A lithium pouch cell, 30 x 40 mm and 22 g, has to lie on a circuit board that is not flat. This piece goes between board and cell, and bonds to both the board and a thin tape above.

Datum: midway between the board's four screws; x forward, y left; mm.
- The cell is centred at (2, 0), 30 long in x.
- Screw heads, 4 in diameter and 1.6 high, stand at (±10, ±13).
- Six soldered pin tails, three by two at 2.54 pitch with three along x, stand 1 high about (6.5, 0).
- Nothing hard may press on the pouch.
- Indoor use, stored at up to 45 °C. 150 needed a year.

The pouch needs a soft, level bed above everything that stands on the board. Double-sided foam tape gives bed and bond in one piece. A laser cuts it, so no die is needed for 150 a year.

The tallest obstacle is 1.6 mm, so the tape is 2 mm thick and leaves 0.4 mm over the screw heads. Its outline is the cell's own 30 x 40, with 2 mm corners.

Each 4 mm head gets a 5 mm hole. The rear pair would leave only 0.5 mm of foam to the edge, which would tear, so those holes run out through the edge as open slots with rounded mouths. The pin tails span 5.7 x 3.2 mm. Their window is 7.6 x 5, which leaves about 0.9 mm all round for solder.

The part in OpenSCAD (millimetres):

```openscad
// Cell pad. Double-sided foam tape, higher than the screw heads and pin tails that stand in its windows

$fn = 96;
eps = 0.01;

SIDES = [1, -1];  // left, right
DECK_SOCKET_AT = [6.5, 0];
STANDOFFS = [for (s = SIDES) for (x = SIDES) [x * 10, s * 13]];
DECK_X = 2;
CELL = [30, 40, 9];  // 904030 pouch cell
FOAM_R = 2;
PAD_T = 2;
PAD_WINDOW = [7.6, 5];
PAD_WINDOW_R = 1;
PAD_HOLE = 5;

module rounded_rectangle(size, r) {
    offset(r = r)
        square([size[0] - 2 * r, size[1] - 2 * r], center = true);
}

// Foam with the left standoff holes open to its edge, the mouths rounded
module outline() {
    offset(r = PAD_WINDOW_R) offset(delta = -PAD_WINDOW_R)
        difference() {
            translate([DECK_X, 0])
                rounded_rectangle([CELL[0], CELL[1]], FOAM_R);
            for (at = STANDOFFS)
                if (at[0] < 0)
                    translate(at) {
                        circle(d = PAD_HOLE);
                        translate([-PAD_HOLE, -PAD_HOLE / 2])
                            square(PAD_HOLE);
                    }
        }
}

module pad() {
    difference() {
        linear_extrude(PAD_T)
            outline();
        translate([0, 0, -eps])
            linear_extrude(PAD_T + 2 * eps) {
                translate(DECK_SOCKET_AT)
                    rounded_rectangle(PAD_WINDOW, PAD_WINDOW_R);
                for (at = STANDOFFS)
                    if (at[0] > 0)
                        translate(at)
                            circle(d = PAD_HOLE);
            }
    }
}

pad();
```
